At the tail of a quadcopter, a 3 g video antenna has to stand up behind the top plate and give way in a crash instead of snapping. The holder is carried by two round standoffs, 5 mm across and 24 mm apart, just under the top plate, whose rear edge lies 6 mm behind the line between them. Measured from the middle of that line, 11 mm below the plate, the antenna's axis passes 5.5 mm to the rear and leans back 21 degrees; its stem is 3.6 mm across, starts 3.5 mm up that axis, and has a thin cable with a plug just under 2.8 mm wide at its lower end. In front stands the video transmitter's aluminium case, 29 mm wide with 3 mm corners: its rear face lies 3.7 mm ahead of the standoffs' line, and its top 6.5 mm below the plate. One is fitted per craft, 1,000 a year, outdoors.

TPU bends in a crash and grips by its own stretch, so neither the standoffs nor the antenna needs a screw. The part is moulded, with a loose core pin for the slanted bore.

Two rings, 7 mm across and 11 mm high, have 4.85 mm holes that squeeze the standoffs by 0.15 mm. Lead-ins at the bottom help them slide on. Above, the top plate stops them; below, only the grip holds them. The transmitter's case sets their size: rings 7.6 mm across would run 0.1 mm into it, as they would reach 7.6 / 2 = 3.8 mm forward and have 3.7 mm. At 7 mm across they keep a wall of about 1 mm and, once they are stretched over the standoffs, about 0.15 mm of air. A 2.5 mm web joins the rings, and a gusset ties it to the sleeve, so the antenna cannot nod freely.

The sleeve is 6.6 mm across and 18.8 mm long, and passes the plate's rear edge with about 0.2 mm to spare. Its bore tapers from 3.6 mm at the mouth to 3.45 mm at a floor on which the stem stands. The stem goes in easily, grips near the bottom and can pull out in a crash; the pull-out force is to be tested. A 2.8 mm hole through the floor passes the plug.

CAD program (CadQuery, mm):

```python
"""Antenna holder. The origin lies where the antenna's axis leaves the underside."""

import cadquery as cq
from math import radians, tan

LOCK_HEAD = 3  # the craft stands on screw heads of this height; all Z levels count from the ground
PLATE_T, ARM_T, DECK = 2, 4, 22
Z_FRONT = LOCK_HEAD
Z_ARM = Z_FRONT + PLATE_T
Z_REAR = Z_ARM + ARM_T
Z_DECK = Z_REAR + PLATE_T
Z_TOP = Z_DECK + DECK
POST_X = 12
STANDOFF_Y = 57.2
STANDOFFS = [(POST_X, STANDOFF_Y), (-POST_X, STANDOFF_Y)]
STANDOFF_D = 5
ANTENNA_LEAN, ANTENNA_Y, ANTENNA_Z = 21, 62.7, 22  # where its axis leaves the holder's underside
STEM_D = 3.6
STEM_END = 3.5
SLEEVE_D, SLEEVE_L, HOLDER_RING_D, HOLDER_WEB, HOLDER_WEB_H = 6.6, 18.8, 7, (-5.2, -2.7), 9  # the rings clear the transmitter's case, 3.7 ahead of the standoffs' line
SOFT_GRIP, SOFT_LEAD, COAX_HOLE = 0.15, 0.4, 2.8  # the hole passes the U.FL plug

HOLDER_RINGS = [(x, y - ANTENNA_Y) for x, y in STANDOFFS]
WEB_Y = sum(HOLDER_WEB) / 2

sleeve = (
    cq.Workplane("XY", origin=(0, 0, -3))
    .circle(SLEEVE_D / 2)
    .extrude(SLEEVE_L + 3)
    .rotate((0, 0, 0), (1, 0, 0), -ANTENNA_LEAN)
    .intersect(cq.Workplane("XY").box(50, 50, 50, centered=(True, True, False)))
)
rings = (
    cq.Workplane("XY")
    .pushPoints(HOLDER_RINGS)
    .circle(HOLDER_RING_D / 2)
    .extrude(Z_TOP - ANTENNA_Z, taper=0.8)
)
web = (
    cq.Workplane("XY")
    .center(0, WEB_Y)
    .rect(2 * POST_X, HOLDER_WEB[1] - HOLDER_WEB[0])
    .extrude(HOLDER_WEB_H, taper=1)
)

gusset_top = HOLDER_WEB_H * tan(radians(ANTENNA_LEAN)) - 1
gusset = (
    cq.Workplane("XY")
    .polyline([(-1.5, WEB_Y), (1.5, WEB_Y), (1.5, -1), (-1.5, -1)])
    .close()
    .workplane(offset=HOLDER_WEB_H)
    .polyline([(-1.3, WEB_Y), (1.3, WEB_Y), (1.3, gusset_top), (-1.3, gusset_top)])
    .close()
    .loft()
)

# the bore tapers from the stem's size at its mouth to a floor that stops the stem
bore = (
    cq.Workplane("XZ")
    .polyline([
        (0, -2),
        (COAX_HOLE / 2, -2),
        (COAX_HOLE / 2, STEM_END),
        ((STEM_D - SOFT_GRIP) / 2, STEM_END),
        (STEM_D / 2, SLEEVE_L - SOFT_LEAD),
        (STEM_D / 2 + SOFT_LEAD, SLEEVE_L),
        (0, SLEEVE_L),
    ])
    .close()
    .revolve(360, (0, 0, 0), (0, 1, 0))
    .rotate((0, 0, 0), (1, 0, 0), -ANTENNA_LEAN)
)

holder = (
    sleeve.union(rings)
    .union(web)
    .union(gusset)
    .faces("<Z")
    .workplane(origin=(0, 0, 0))
    .pushPoints([(x, -y) for x, y in HOLDER_RINGS])  # seen from below, y is reversed
    .cskHole(STANDOFF_D - SOFT_GRIP, STANDOFF_D + 2 * SOFT_LEAD, 90)
    .cut(bore)
)

result = holder
```
